- Turns on the spot to raise and lower a lead screw that can't rotate; 12 turns, 9 mm of travel, up to 600 rpm.
- Datum: top of the thrust bearing's race, z = 0. Race: 10 mm bore, 1.5 mm thick, to be centred by this part.
- Lead screw: M8 x 0.75, stainless, greased. Its end is at z = 12 in the lowest position, and a stop screw's head on it, 9.4 mm across and 2.5 mm tall, must come to rest there.
- Drive shaft: a 9.98 mm spigot from z = 32 to 39, with two flats at 90° to each other, from z = 32 to 38, for M3 set screws.
- Room: a bore of 18.5 mm.
- Load: 141 N toward the bearing, always the same way; 0.5 N m if the motor stalls.
- 50,000 full strokes; 3,000 a year.

A thread that works for 50,000 strokes against stainless wants a bearing bronze, so I take CuSn12 and turn it from bar. The body is 16 mm across, clear of the 18.5 mm bore, and 39 mm long to reach the shaft.

A short 9.96 mm spigot goes into the race, and the shoulder above it takes the 141 N. The thread runs through that spigot up to z = 12. That is 13.5 mm, or 18 turns, and the screw fills it at both ends of travel.

Above z = 12 the bore opens to 10 mm. The 9.4 mm stop head can travel there, and the step catches it in the lowest position, so the nut needs no extra piece for it. At the top of the stroke the head ends 8.5 mm below the shaft.

The same 10 mm bore takes the shaft's spigot with 0.02 mm of play. Two M3 holes at 90° let the set screws push the spigot to one side and lock it without backlash.

The model, in CadQuery:

```python
"""Adjusting nut."""

import cadquery as cq

SLIP = 0.04
GUIDE_Z = 20
GUIDE_L = 41
SCREW_D, PITCH, TURNS = 8, 0.75, 12
STROKE = PITCH * TURNS
SCREW_Z = GUIDE_Z + GUIDE_L
SCREW_L = 31.5
COLLAR_T = 2
LEDGE_Z = SCREW_Z + COLLAR_T + STROKE
LEDGE_T = 3
THRUST_BORE = 10
THRUST_H = 5.5
RACE_T = 1.5
NUT_Z = LEDGE_Z + LEDGE_T + THRUST_H
NUT_D, NUT_L, NUT_BORE = 16, 39, 10
NUT_STEP = SCREW_Z + SCREW_L - NUT_Z
SPIGOT_L = 7
FLATS = (0, 90)

nut = (
    cq.Workplane("XY")
    .circle(NUT_D / 2)
    .extrude(NUT_L)
    .faces("<Z")
    .workplane()
    .circle((THRUST_BORE - SLIP) / 2)
    .extrude(RACE_T)
    .faces(">Z")
    .workplane()
    .hole(SCREW_D)
    .faces(">Z")
    .workplane()
    .hole(NUT_BORE, NUT_L - NUT_STEP)
)

radial = cq.Workplane("YZ", origin=(0, 0, NUT_L - SPIGOT_L / 2)).circle(3 / 2).extrude(NUT_D)
for angle in FLATS:
    nut = nut.cut(radial.rotate((0, 0, 0), (0, 0, 1), angle))

result = nut
```
